Between a drone's crank and its retracting leg we need a link, 42.7 mm between pin axes.

Crank end: a 4 mm dowel, 20 mm long, is fixed in a crank 12 mm wide, and the link turns on the dowel's ends. The crank's body sweeps up to 21 mm from the dowel's axis. Its 6 mm shaft runs on past both faces of the crank, 12 mm from the dowel. With the leg up, the crank folds back over the link, and the shaft's axis then lies 1.1 mm to one side of the line between the pins.

Leg end: a 4 mm dowel, 28 mm long, is fixed in the link and turns in the leg's fork, which is 21.2 mm wide inside.

Landing compresses the link with 443 N. It gets wet now and then. Yearly need: 600.

With the leg up, the crank's shaft lies almost on the line between the pins, so a straight link would run into it. I bow the link by 11.5 mm toward that side. The shaft then passes inside the curve with about 0.7 mm to spare.

The crank end is a fork with a 12.4 mm gap, 0.2 mm clear on each side of the crank. It is 24.5 mm deep: 21 for the crank's sweep, 3.2 for the corner radius and a little air. The link is 20 mm wide overall, which leaves tines of 3.8 mm and fits the leg's fork.

The bow costs bending. 443 N x 11.5 mm on two tines 8 mm deep gives 63 MPa, plus 7 from compression. That is comfortable for 7075 aluminium, milled from solid. The bores differ by 0.07 mm: 4.05 to turn on the crank's dowel, 3.98 to grip the leg's.

CAD program (CadQuery, mm):

```python
"""Link. Forked at the crank's end (x = 0), and bowed to clear the crank's shaft when the leg is up."""

import cadquery as cq

LEAD_IN = 0.3
PRESS, RUN = -0.02, 0.05  # reamed holes for bought pins, against the pin's size
LINK_L = 42.7
LINK_BOW = 11.5
LINK_W = 20
LINK_END_R = 4
FORK_W = 12.4
FORK_DEPTH = 24.5
FORK_CORNER = 3.2
LINK_PIN_D = 4


def turned(profile):
    """A solid of revolution about z from (radius, z) corners."""
    return cq.Workplane("XZ").polyline(profile).close().revolve(360, (0, 0), (0, 1))


def seat(d, low, high):
    """The cutter for a bore, with a lead-in at both ends."""
    r, c = d / 2, LEAD_IN
    return turned([(0, low), (r + c, low), (r, low + c), (r, high - c), (r + c, high), (0, high)])


# The bow's radius, and the step from the pin at x = 0 square to the bow, to its outer side
bow_r = ((LINK_L / 2) ** 2 + LINK_BOW**2) / (2 * LINK_BOW)
dx = -LINK_END_R * (LINK_L / 2) / bow_r
dy = LINK_END_R * (LINK_BOW - bow_r) / bow_r

link = (
    cq.Workplane("XY")
    .moveTo(dx, dy)
    .threePointArc((LINK_L / 2, -LINK_BOW - LINK_END_R), (LINK_L - dx, dy))
    .tangentArcPoint((LINK_L + dx, -dy), relative=False)
    .threePointArc((LINK_L / 2, -LINK_BOW + LINK_END_R), (-dx, -dy))
    .tangentArcPoint((dx, dy), relative=False)
    .close()
    .extrude(LINK_W / 2, both=True)
)

fork = (
    cq.Workplane("XY")
    .box(2 * FORK_DEPTH, 2 * (LINK_BOW + 2 * LINK_END_R), FORK_W)
    .edges("|Y")
    .fillet(FORK_CORNER)
)
link = link.cut(fork)

for x, fit in ((0, RUN), (LINK_L, PRESS)):
    link = link.cut(seat(LINK_PIN_D + fit, -LINK_W / 2, LINK_W / 2).translate((x, 0, 0)))

result = link
```
